Tightened by hand, this part clamps and seals an 11 to 12 mm cable in a plug made 100,000 times a year (IP67). With x=0 at the shoulder where it stops, the plug's neck has a 14.5x1.5 O-ring in a 14.9 mm groove up to x=2 and an M17x1.5 thread from x=2.6 to 10, where a 15.15 mm clamp sleeve begins. It must carry a pressed-in cone ring, 15 mm across and 2 mm long, with its front at x=27.1 when tight, and behind that a cable seal 14.6 mm across and 4.2 mm long; panel screw heads pass 11.4 mm from its axis, the plug's room ends at x=43.5, and its far end may be pushed sideways with 100 N.

The bore is a row of steps, each smaller than the last, so one core forms it from the thread end; only the outlet flares the other way, to 14 mm. First comes a plain Ø17.15 skirt that squeezes the O-ring to 1.125 mm, or by 25%; its mouth opens to 18 mm over 0.4 mm of length to lead over the ring. In its groove the ring stands 14.9 + 2 × 1.5 = 17.9 mm across, so the edge of a 17.7 mm mouth would meet the rubber 0.1 mm below its crest and could nick it. At 18 mm the edge clears the crest by 0.05 mm, and the rim is still 0.4 mm thick. Then follow the thread and a 15.3 mm bore. That is just under the thread's minor diameter of 15.38 mm, so the core can unscrew.

The bore tapers to a ledge that stops the cone ring. Behind it lie a 14.3 mm seat for the seal and a 13.6 mm outlet, which clears the thickest jacket.

Outside, the nut is Ø20 and 35.5 mm long, and so passes the screw heads with 1.4 mm to spare. Six bands of six flutes give the fingers grip; they fall by 1° toward the tail so that the cavity draws off. Glass-filled nylon keeps the thread stiff.

CAD program (FreeCAD, mm):

```python
"""Gland nut. z runs from its mouth toward its tail, and is the brief's x when the nut is tight."""

from math import cos, radians, sin, tan
import FreeCAD as App
import Part
from FreeCAD import Vector

DRAFT = 0.6
SLOPE = tan(radians(DRAFT))
THREAD_D = 17
NUT_D, NUT_L, BAND_D, BAND_L, GRIP_END = 20, 35.5, 18.8, 2.3, 25.5
TAIL_D, TAIL_AT, OUTLET_D, OUTLET_L = 17.4, 30, 13.6, 1.6
FLUTE_BANDS, FLUTES, FLUTE_ANGLE, FLUTE_PITCH, FLUTE_FLOOR, FLUTE_FALL = 6, 6, 70, 0.9, 9.55, 1
SKIRT_BORE, SKIRT_MOUTH, SKIRT_L = 17.15, 18, 2.8  # the plain bore that seals on the O-ring, and its mouth, wider than the ring
NUT_THREAD_L, NUT_BORE = 11.5, 15.3  # under the thread's minor diameter, so that the core unscrews
SEAT_D, SEAT_L = 14.3, 4.8
SEAT_Z = NUT_L - OUTLET_L - SEAT_L


def turned(*outline):
    """A solid about z from (diameter, z) corners."""
    points = [Vector(d / 2, 0, z) for d, z in outline]
    face = Part.Face(Part.makePolygon(points + points[:1]))
    return face.revolve(Vector(0, 0, 0), Vector(0, 0, 1), 360)


def drafted(d, length):
    """The diameter that d opens to over a length of draft."""
    return d + 2 * length * SLOPE


def rings(shape, *heights):
    """The circular edges at the given heights."""
    return [e for e in shape.Edges if isinstance(e.Curve, Part.Circle)
            and any(abs(e.CenterOfMass.z - z) < 1e-4 for z in heights)]


lip = NUT_L - OUTLET_L
nut = turned((0, 0), (BAND_D, 0), (drafted(BAND_D, BAND_L), BAND_L), (NUT_D, BAND_L), (drafted(NUT_D, BAND_L - GRIP_END), GRIP_END),
             (drafted(TAIL_D, NUT_L - TAIL_AT), TAIL_AT), (TAIL_D, NUT_L), (0, NUT_L))
nut = nut.makeFillet(6, rings(nut, GRIP_END, TAIL_AT))
nut = nut.makeFillet(1, rings(nut, NUT_L))
# Sealing skirt, thread, bore, the cone ring's ledge, seal seat and outlet
nut = nut.cut(turned((0, 0), (SKIRT_MOUTH, 0), (drafted(SKIRT_BORE, SKIRT_L - 0.4), 0.4), (SKIRT_BORE, SKIRT_L), (THREAD_D, SKIRT_L), (THREAD_D, NUT_THREAD_L),
                     (NUT_BORE, NUT_THREAD_L), (drafted(NUT_BORE, NUT_THREAD_L - SEAT_Z), SEAT_Z), (drafted(SEAT_D, SEAT_L), SEAT_Z), (SEAT_D, lip),
                     (OUTLET_D, lip), (OUTLET_D + 0.4, NUT_L), (0, NUT_L)))
# Bands of flutes, which fall toward the tail for draft
half = radians(FLUTE_ANGLE / 2)
x, y = 0.77 * cos(half), 0.77 * sin(half)
profile = Part.makePolygon([Vector(0, 0, BAND_L), Vector(x, -y, BAND_L), Vector(x, y, BAND_L), Vector(0, 0, BAND_L)])
length = TAIL_AT - BAND_L
flute = Part.Face(profile).extrude(Vector(-length * tan(radians(FLUTE_FALL)), 0, length))
flutes = []
for band in range(FLUTE_BANDS):
    for i in range(FLUTES):
        placed = flute.translated(Vector(FLUTE_FLOOR, (i - (FLUTES - 1) / 2) * FLUTE_PITCH, 0))
        placed.rotate(Vector(0, 0, 0), Vector(0, 0, 1), band * 360 / FLUTE_BANDS)
        flutes.append(placed)
nut = nut.cut(flutes)

result = nut
Part.show(result)
```
